Datum: middle of the door's top edge, seen from the front; mm.

- Top member of a cabinet door's frame; the door is 520 wide.
- The stiles at both ends have faces 25 wide and 10 thick, cut at 45 degrees at the corners. Behind the faces they stop 19 below the top edge.
- A patterned infill, 7 thick and 481 wide, lies against the back of the faces, its top edge 19.5 down. That edge must be hidden.
- A dividing bar, 25 wide and 10 thick with a round face, comes up from below. It ends in a right-angled point, rounded to 1.5, at 42 to the left and 12.5 down.
- A 12 thick strip is glued across the back, over rail and infill.
- Someone may lean on the door's outer top corner with 100 N.
- 900 a year.

Leaning on the corner tries to open the joint with the stile, and a bare mitre glues mostly end grain. So the rail has two layers, routed from one acacia strip. The face, 25 x 10 mm, is mitred. The rib behind it, 19 x 7 mm, runs the full 520 mm and passes behind the stiles' faces. That adds about 180 mm² of flat glue area at each corner.

The face overhangs the rib by 6 mm, and this lip hides the infill's edge. The rib is as thick as the infill, so the strip behind lies flat on both.

A right-angled notch takes the dividing bar's point. It reaches the middle of the face, with a 1.5 mm cutter radius at its root, and leaves the rib whole. The inner edge is rounded to 10 mm to go with the bar, and the outer one to 4 mm.

The model, in OpenSCAD:

```openscad
/*
Top rail, face up, with its top edge toward -y: +x is to the left, seen from the front.

The origin is at mid-length on the back of the face, 12.5 below the top edge.
*/

$fn = 96;

LENGTH = 1600;
BOARD = 16;
EDGE_R = 4;
INNER_L = LENGTH - 2 * BOARD;
GAP = 2;
DOOR_W = (INNER_L - 4 * GAP) / 3;
BAR_W = 25;  // the frame's face has the same sizes
BAR_T = 10;
TIP_R = 1.5;  // round points and notch roots
FRET_T = 4;
BACKER_T = 3;  // fretwork and backer fill the frame's rear rebate
RIB_W = 19;
RIB_T = FRET_T + BACKER_T;
TOP_X = -42;
eps = 0.01;

// Bird's mouth that reaches a moulding's centre line.
module notch(x, side) {
    translate([x, side * BAR_W / sqrt(2), -eps])
        rotate(45)
            linear_extrude(BAR_T + 2 * eps)
                offset(r = TIP_R)
                    square(BAR_W - 2 * TIP_R, center = true);
}

length = DOOR_W;
rib_length = DOOR_W;
mitre_x = (length - BAR_W) / 2;  // where the mitres cross the centre line

function arc(centre, r, from, to) =
    [for (a = [from : -360 / $fn : to]) centre + r * [cos(a), sin(a)]];

module bar() {
    rotate([90, 0, 90])
        linear_extrude(2 * length, center = true)
            polygon(concat(
                [[-BAR_W / 2, 0]],
                arc([-BAR_W / 2 + EDGE_R, BAR_T - EDGE_R], EDGE_R, 180, 90),
                arc([BAR_W / 2 - BAR_T, 0], BAR_T, 90, 0)
            ));
}

module mitred() {
    linear_extrude(4 * BAR_T, center = true)
        polygon([
            [-mitre_x - BAR_W, -BAR_W],
            [mitre_x + BAR_W, -BAR_W],
            [mitre_x - BAR_W, BAR_W],
            [-mitre_x + BAR_W, BAR_W]
        ]);
}

module rib() {
    translate([-rib_length / 2, -BAR_W / 2, -RIB_T])
        cube([rib_length, RIB_W, RIB_T]);
}

union() {
    difference() {
        intersection() {
            bar();
            mitred();
        }
        notch(-TOP_X, 1);
    }
    rib();
}
```
